This part closes the top of a steel column and carries a robot arm, with the valve block for the arm's air tools beside it.

Origin: the column's axis, x and y level.
- Below: pipe, 220 mm outside, 4 mm wall, welded on. Its end must stay open by at least 100 mm for washing and drying.
- Above: the arm's foot, 254 mm square, held by four M8 screws on a 206 mm square that reach 10 mm into this part.
- Two 5 mm pins locate the foot at (−80, 108) and (108, −80). They sit 10 mm deep in this part.
- Valve block: base 88 × 50 mm, centred at (92, 176), two M4 screws 76 mm apart along x, 0.4 kg.
- Moment from the arm: up to 950 N m in any direction.
- Indoors; 400 needed a year.

One flat plate can hold both the arm and the valves, so the shelf is simply part of the outline: a 284 mm square with a tongue 100 mm wide that runs out to y = 214. A separate bracket would only add joints. It is laser-cut from 12.7 mm S235, then drilled, tapped and reamed.

The foot's screws stand 146 mm from the axis, outside the 110 mm radius of the pipe, so their threads can go right through. The 12.7 mm thickness takes the full 10 mm of screw.

Along the diagonal one screw pulls 950/0.291 = 3265 N, and bends the corner over 36 mm to the pipe: 3265 × 36/(182 × 12.7²/6) = 24 MPa.

The pin holes are reamed to 5 mm. A Ø120 hole keeps the pipe open. All outline corners, the inner one beside the shelf included, have a 16 mm radius.

The model, in CadQuery:

```python
"""Top plate."""

import cadquery as cq

PLATE_T = 12.7
TOP_PLATE, PLATE_CORNER, COLUMN_VENT = 284, 16, 120
SHELF_X, SHELF_Y, SHELF_W, SHELF_END = 92, 176, 100, 214  # carries the valves behind the base
EDGE_BREAK = 0.4
FOOT_SQUARE = 206
BASE_PINS = [(-80, 108), (108, -80)]
VALVE_SCREWS = [(SHELF_X + x, SHELF_Y) for x in (-38, 38)]

shelf = (
    cq.Workplane("XY")
    .center(SHELF_X, SHELF_END / 2)
    .rect(SHELF_W, SHELF_END)
    .extrude(PLATE_T)
)

plate = (
    cq.Workplane("XY")
    .rect(TOP_PLATE, TOP_PLATE)
    .extrude(PLATE_T)
    .union(shelf)
    .edges("|Z")
    .fillet(PLATE_CORNER)
    .faces(">Z")
    .workplane(origin=(0, 0, 0))
    .hole(COLUMN_VENT)
    .faces("|Z")
    .edges()
    .chamfer(EDGE_BREAK)
)

result = (
    plate.faces(">Z")
    .workplane(origin=(0, 0, 0))
    .rarray(FOOT_SQUARE, FOOT_SQUARE, 2, 2)
    .hole(8)  # M8
    .pushPoints(VALVE_SCREWS)
    .hole(4)  # M4
    .pushPoints(BASE_PINS)
    .hole(5)  # reamed
)
```
